- Bottom board of a small indoor flower stand. It ties together a curved row of columns and the three feet.
- Datum: the middle of the stand's straight back line, at the level of the feet's flat tops (z = 0). The front is −y.
- Eleven upright 6 mm round columns stand 119 mm from the datum, every 17°, from −85° to +85° about the front.
- The two end columns and the middle one are legs. They continue 8 mm below z = 0 into the feet, whose flats are 9 mm across.
- The other eight end at z = 3 mm and are held by this board.
- Hanging vases reach down to z = 15.5 mm.
- The shelf allows 280 mm of width and 140 mm of depth.
- Load: 100 N from above, shared by the eleven columns; 50 N sideways on a foot, 13.5 mm below the board.
- Water drips on it, and it is wiped.
- 3,000 a year, from a woodworking shop without dies.

The column row gives the outline: a half disc of 127 mm radius follows it and leaves 5 mm of board outside each hole. Moisture-resistant MDF, 8 mm thick as bought, routes cleanly all round and keeps both hard skins.

Eight columns get blind sockets, 6.1 mm across and 5 mm deep, so they stop at z = 3 mm. The three legs get through holes made by the same drill. Each leg then has the full 8 mm of board round it to resist a knock on its foot.

Bending is mild. Eight columns bring about 73 N. Even if the board spanned only the 237 mm between the rear legs, it would see 73 × 237 / 4 over 1,290 mm³, about 3 MPa, where MDF breaks at 20 MPa or more.

A CNC router drills and cuts it from the top, then it is turned over to ease the lower edge. The 1 mm rounded edges hold paint, which is the only guard against drips.

The model, in CadQuery:

```python
"""Base plate."""

from math import cos, radians, sin
import cadquery as cq

PLATE_T = 8  # stock board, with both its pressed skins
PLATE_R = 127
EDGE_R = 1
CORNER_R = 1.5
SOCKET_D = 6.1  # a stock drill that leaves room for glue
SOCKET_DEPTH = 5
LOWER_ROW_R, LOWER_COUNT, LOWER_PITCH = 119, 11, 17
FOOT_COUNT = 3  # the rear pair is on the end columns


def row(radius, count, pitch, centre_y=0):
    """Places on an arc, from left to right, symmetric about the front."""
    angles = [radians((i - (count - 1) / 2) * pitch) for i in range(count)]
    return [(radius * sin(a), centre_y - radius * cos(a)) for a in angles]


LOWER_ROW = row(LOWER_ROW_R, LOWER_COUNT, LOWER_PITCH)
FEET = LOWER_ROW[::(LOWER_COUNT - 1) // (FOOT_COUNT - 1)]
LOWER_COLUMNS = [place for place in LOWER_ROW if place not in FEET]


def half_disc(radius):
    """A plate with eased edges, underside on z = 0."""
    return (
        cq.Workplane("XY")
        .moveTo(-radius, 0)
        .threePointArc((0, -radius), (radius, 0))
        .close()
        .extrude(PLATE_T)
        .edges("|Z")
        .fillet(CORNER_R)
        .faces("|Z")
        .edges()
        .fillet(EDGE_R)
    )


plate = (
    half_disc(PLATE_R)
    .faces(">Z")
    .workplane(origin=(0, 0, PLATE_T))
    .pushPoints(LOWER_COLUMNS)
    .hole(SOCKET_D, SOCKET_DEPTH)
    .faces(">Z")
    .workplane(origin=(0, 0, PLATE_T))
    .pushPoints(FEET)  # through holes for the legs
    .hole(SOCKET_D)
)

result = plate
```
